Where a painting robot's gun shaft leaves the forearm, this housing keeps overspray out and ends the shaft's sliding stroke. Datum: the forearm cover's outer face, on the shaft's axis.

- The shaft is 28 mm across, with straight and helical ball tracks along it; it slides and turns.
- Three M4 screws come through the cover on a 54 mm circle, the first at 90°.
- Against the cover lie a felt ring, 40 mm across and 7 thick, and outside it a scraper, 39.6 across and 5 thick, which must turn with the shaft.
- At the outer end a rubber ring, 29 x 38.4 x 6 mm, meets the bent tube on the shaft's end: the tube, 25 mm across, runs into the ring until its curve lands on the edge of the bore. The stroke ends when that ring's outer face is 61 mm from the datum.
- Sliding mass at the stop: 11 kg at 0.8 m/s, 3.5 J. The ball screw's nut, the pulleys and the motor that drive it stop too and add about 10 J: 14 J in all.
- A mark must show the shaft's zero angle, at 0°.
- Paint and solvent; 40 a year.

Three rings on one axis make this a turned part. I use 6061 bar with a chrome finish that wipes clean.

The length is given by the stroke: 61 mm, with the rubber ring sunk flush in a 38 mm recess 6 mm deep. The ring is 0.4 mm over size and stays in by its own squeeze, and the metal round and behind it takes the blow. No sum here shows that the collar and its three screws stand 14 J, so the first pair must be run against the stop at full speed before more are made.

At the cover end, a 40 mm recess is 12.4 mm deep for 12 mm of felt and scraper. The spare 0.4 mm lets the scraper turn; the cover shuts both in. Between the recesses the bore is 31 mm, 1.5 mm clear of the shaft all round.

The foot is 80 mm across, and the M4 threads keep about 5 mm of wall to the recess. From there the outside steps down, past a shallow groove, to 58 mm at the mouth. A 1.5 mm drilled dot in the end face marks zero.

The model, in FreeCAD:

```python
"""Collar."""

import math
import FreeCAD as App
import Part
from FreeCAD import Vector

EDGE = 0.5  # lead-in on bores and turned pieces
COLLAR_D, COLLAR_L, COLLAR_PCD = 72, 61, 54
QUILL_D = 28
BUMPER_D = 38
BUMPER_T = 6
PITCH = {3: 0.5, 4: 0.7, 5: 0.8, 6: 1.0, 8: 1.25, 10: 1.5, 12: 1.75}
UP, DOWN = Vector(0, 0, 1), Vector(0, 0, -1)


def sin(degrees):
    return math.sin(math.radians(degrees))


def cos(degrees):
    return math.cos(math.radians(degrees))


def bolt_circle(pcd, count, first=0):
    return [(pcd / 2 * cos(first + 360 * k / count), pcd / 2 * sin(first + 360 * k / count)) for k in range(count)]


def revolved(points):
    corners = [Vector(x, 0, z) for x, z in points]
    face = Part.Face(Part.makePolygon(corners + corners[:1]))
    return face.revolve(Vector(0, 0, 0), Vector(0, 0, 1), 360)


def toward(start, end, distance):
    return start + (end - start).normalize() * distance


def drilling(at, way, d, depth, thread=0, tapped=0):
    """depth: to the drill's point."""
    r, mouth = d / 2, max(thread, d) / 2
    points = [(0, -2), (mouth, -2)]
    if thread:
        points += [(mouth, tapped), (r, tapped)]
    points += [(r, depth - 0.6 * r), (0, depth)]
    cutter = revolved(points)
    cutter.Placement = App.Placement(Vector(*at), App.Rotation(UP, way))
    return cutter


def drilled(at, way, d, depth):
    """depth: of the full diameter."""
    return drilling(at, way, d, depth + 0.3 * d + 1)


def tapped(at, way, size, length):
    """length: what the screw needs, or the wall's thickness; the tap goes two pitches further."""
    pitch = PITCH[size]
    d = round(size - pitch + 0.001, 1)
    return drilling(at, way, d, length + 4 * pitch + 0.3 * d, size, length + 2 * pitch)


def steps(start, *rest):
    """(diameter, z) points of a stepped shaft or bore: its first z, then each diameter with the z at which it ends."""
    points = []
    for d, end in rest:
        points += [(d, start), (d, end)]
        start = end
    return points


def half_section(outer, inner, edge=EDGE):
    """(radius, z) corners of a turned piece, counter-clockwise, with a lead-in on each outside corner."""
    ring = [Vector(d / 2, z, 0) for d, z in [*outer, *inner[::-1]]]
    points = []
    for before, corner, after in zip(ring[-1:] + ring, ring, ring[1:] + ring[:1]):
        come, go = corner - before, after - corner
        size = min(edge, come.Length / 2.5, go.Length / 2.5)
        if come.cross(go).z > 0.999 * come.Length * go.Length and size >= 0.2:
            points += [toward(corner, before, size), toward(corner, after, size)]
        else:
            points.append(corner)
    return [(round(p.x, 3), round(p.y, 3)) for p in points]


COLLAR_SCREWS = bolt_circle(COLLAR_PCD, 3, 90)
WIPER_D, FELT_T, SCRAPER_T = 40, 7, 5  # a scraper that turns with the shaft clears its straight tracks; the felt behind it is tight on the shaft, and swells into the helix
COLLAR_GROOVE_D = COLLAR_D - 9
COLLAR = ([*steps(0, (COLLAR_D + 8, 10), (COLLAR_D + 2, 24), (COLLAR_D - 4, 28), (COLLAR_D - 6, 43), (COLLAR_GROOVE_D, 46), (COLLAR_D - 6, COLLAR_L - 4)), (COLLAR_D - 14, COLLAR_L)],
          steps(0, (WIPER_D, FELT_T + SCRAPER_T + 0.4), (QUILL_D + 3, COLLAR_L - BUMPER_T), (BUMPER_D, COLLAR_L)))
COLLAR_HOLES = [*(tapped((*p, 0), UP, 4, 7) for p in COLLAR_SCREWS),
                drilled((BUMPER_D / 2 + 5, 0, COLLAR_L), DOWN, 1.5, 0.5)]  # at the shaft's zero angle the cross pin in the bent tube points to this dot

piece = revolved(half_section(*COLLAR))

result = piece.cut(COLLAR_HOLES)
Part.show(result)
```
